Carries a servo motor's rotor and drives the customer's hub. Datum: mounting face, z = 0, rearward positive.

- Hub: 22 h6, tip at z = -54, key 8 x 7 x 40 centred at z = -31, end thread M6. The hub must stay clear of the motor's front at z = -6.
- Oil seal: for a 25 mm shaft, z = -5.8 to 1.2.
- Bearings: bore 25, z = 6 to 21, outer ring from 34.2 mm; bore 20, z = 89 to 103, held behind by a 1.2 mm circlip.
- Rotor sheets: bore 36 ±0.035, z = 25.4 to 80.4, with a tab 4.9 wide and 1.8 high; a 3 mm ring at each end. All go on from the front.
- Encoder: 9 mm taper, 1:10, from z = 108, drawn on by an M4 screw.
- Loads: 686 N radial at z = -31, 343 N axial, 24.8 N m peak, 3,000 rpm.
- 20,000 a year.

The diameters climb from the nose to one collar, because everything in front of it is pushed on from there. C45 bar is turned, milled and ground between centres, so the seats and taper share one axis.

The seal track is 24.96 mm, so the front bearing slides over it to its 25.01 mm seat. It is induction-hardened against the lip. A 31 mm shoulder, 0.5 mm long, stops the bearing's inner ring and stays clear of the outer one. The sheets sit on 36.07 mm, tight on the widest bore, with a 5 mm keyway to clock them. The 40 mm collar stops the pack.

The hub's shoulder stands at z = -7.5, 1.5 mm before the motor's front.

At the key seat's inner end, an 18 mm core sees 24 MPa from 686 N × 20 mm and 22 MPa of shear from peak torque, about 45 MPa together. Bending at the front bearing is 30.5 N m, or 20 MPa.

The model, in CadQuery:

```python
"""Shaft."""

import math
import cadquery as cq

DRILL_POINT = 140
COARSE = {2.5: 0.45, 3: 0.5, 4: 0.7, 5: 0.8, 6: 1}  # pitches of metric threads
SEAL = (25, 47, 7)  # DIN 3760: shaft, bore, width
SEAL_TRACK_D = SEAL[0] - 0.04  # h9, so that the bearing passes over it
FRONT_BEARING = (25, 52, 15)  # 6205, floating
REAR_BEARING = (20, 47, 14)  # 6204, fixed
FRONT_BEARING_Z = 6
FRONT_BEARING_END = FRONT_BEARING_Z + FRONT_BEARING[2]
REAR_BEARING_Z = 89
REAR_BEARING_END = REAR_BEARING_Z + REAR_BEARING[2]
BEARING_PRESS = 0.01  # k5
SHEET = 0.5
LAMINATIONS = 110
STACK = LAMINATIONS * SHEET  # stator and rotor are stacked to this height within one sheet
STACK_Z = 25.4  # front end of the rotor sheets
STACK_END = STACK_Z + STACK
CORE_BORE = 36
CORE_PRESS = 0.07  # tight on the widest punched bore too
TAB = (5, 2)  # width and depth of the keyway that clocks the core
BALANCE_RING = (77, 3)
SHAFT_D = 22
SHAFT_OUT = 54
SHAFT_SHOULDER = -7.5  # a hub that bears on it stays clear of the motor's front
SEAL_TRACK_END = 4
FRONT_SHOULDER_D = 31
CORE_SEAT = (FRONT_BEARING_END + 0.5, STACK_END + BALANCE_RING[1])  # from, to
COLLAR = (40, 2)  # behind the core
REAR_SHOULDER_D = 26
CIRCLIP_GROOVE = (19, 1.3)  # DIN 471, 20 x 1.2
REAR_SEAT_END = 106
TAPER = (9, 108, 118)  # 1:10 for the encoder's hub: large end, from, to
TAPER_END_D = TAPER[0] - (TAPER[2] - TAPER[1]) / 10
KEY = (8, 7, 40)
KEY_SEAT = 4
KEY_Z = -31
NOSE_THREAD = 20
TAIL_THREAD = 10
NOSE_CENTRE = 7  # 60 degree centres for grinding
TAIL_CENTRE = 4.8


def tan(degrees):
    return math.tan(math.radians(degrees))


def half_section(*corners):
    """A section to revolve about z, through corners (r, z)."""
    return cq.Workplane("XZ").polyline(corners).close()


def tap_drill_depth(size, thread):
    return thread + 2 * COARSE[size]


def tapped_hole(size, thread, centre):
    """A blind tapped hole with a 60 degree centre, that runs from z = 0 toward -z, and ends in the drill's point."""
    core, depth = (size - COARSE[size]) / 2, tap_drill_depth(size, thread)
    centre_depth = (centre - size) / 2 / tan(60 / 2)
    return half_section(
        (0, 1), (centre / 2, 1), (centre / 2, 0), (size / 2, -centre_depth), (size / 2, -thread),
        (core, -thread), (core, -depth), (0, -depth - core / tan(DRILL_POINT / 2)),
    ).revolve(360, (0, 0, 0), (0, 1, 0))


def shaft_profile():
    """Corners (r, z) of the shaft, from its nose to the encoder's taper."""
    nose, track, core = SHAFT_D / 2, SEAL_TRACK_D / 2, (CORE_BORE + CORE_PRESS) / 2
    front, rear = (FRONT_BEARING[0] + BEARING_PRESS) / 2, (REAR_BEARING[0] + BEARING_PRESS) / 2
    core_from, collar_from = CORE_SEAT
    collar, collar_to, shoulder = COLLAR[0] / 2, collar_from + COLLAR[1], REAR_SHOULDER_D / 2
    groove, groove_to = CIRCLIP_GROOVE[0] / 2, REAR_BEARING_END + CIRCLIP_GROOVE[1]
    return [(nose - 1, -SHAFT_OUT), (nose, 1 - SHAFT_OUT), (nose, SHAFT_SHOULDER), (track - 0.5, SHAFT_SHOULDER), (track, SHAFT_SHOULDER + 1.3),
            (track, SEAL_TRACK_END), (front, SEAL_TRACK_END + 1), (front, FRONT_BEARING_END), (FRONT_SHOULDER_D / 2, FRONT_BEARING_END),
            (FRONT_SHOULDER_D / 2, core_from), (core - 0.4, core_from), (core, core_from + 0.8), (core, collar_from), (collar, collar_from), (collar, collar_to), (shoulder, collar_to), (shoulder, REAR_BEARING_Z),
            (rear, REAR_BEARING_Z), (rear, REAR_BEARING_END), (groove, REAR_BEARING_END), (groove, groove_to), (rear, groove_to),
            (rear, REAR_SEAT_END - 0.5), (rear - 0.5, REAR_SEAT_END), (TAPER[0] / 2, REAR_SEAT_END), (TAPER[0] / 2, TAPER[1]),
            (TAPER_END_D / 2 + 0.02, TAPER[2] - 0.4), (TAPER_END_D / 2 - 0.4, TAPER[2])]


CORE_KEYWAY = (CORE_SEAT[0] - TAB[0], STACK_END + TAB[0] / 2)  # from, to

key_seat = (
    cq.Workplane("YZ", origin=(SHAFT_D / 2 - KEY_SEAT, 0, KEY_Z))
    .slot2D(KEY[2], KEY[0], 90)
    .extrude(KEY_SEAT)
)
core_keyway = (
    cq.Workplane("YZ", origin=(CORE_BORE / 2 - TAB[1], 0, sum(CORE_KEYWAY) / 2))
    .slot2D(CORE_KEYWAY[1] - CORE_KEYWAY[0], TAB[0], 90)
    .extrude(2 * TAB[1])
)
nose_hole = (
    tapped_hole(6, NOSE_THREAD, NOSE_CENTRE)
    .rotate((0, 0, 0), (1, 0, 0), 180)
    .translate((0, 0, -SHAFT_OUT))
)
tail_hole = tapped_hole(4, TAIL_THREAD, TAIL_CENTRE).translate((0, 0, TAPER[2]))

shaft = (
    half_section((0, -SHAFT_OUT), *shaft_profile(), (0, TAPER[2]))
    .revolve(360, (0, 0, 0), (0, 1, 0))
    .cut(key_seat)
    .cut(core_keyway)
    .cut(nose_hole)
    .cut(tail_hole)
)

result = shaft
```
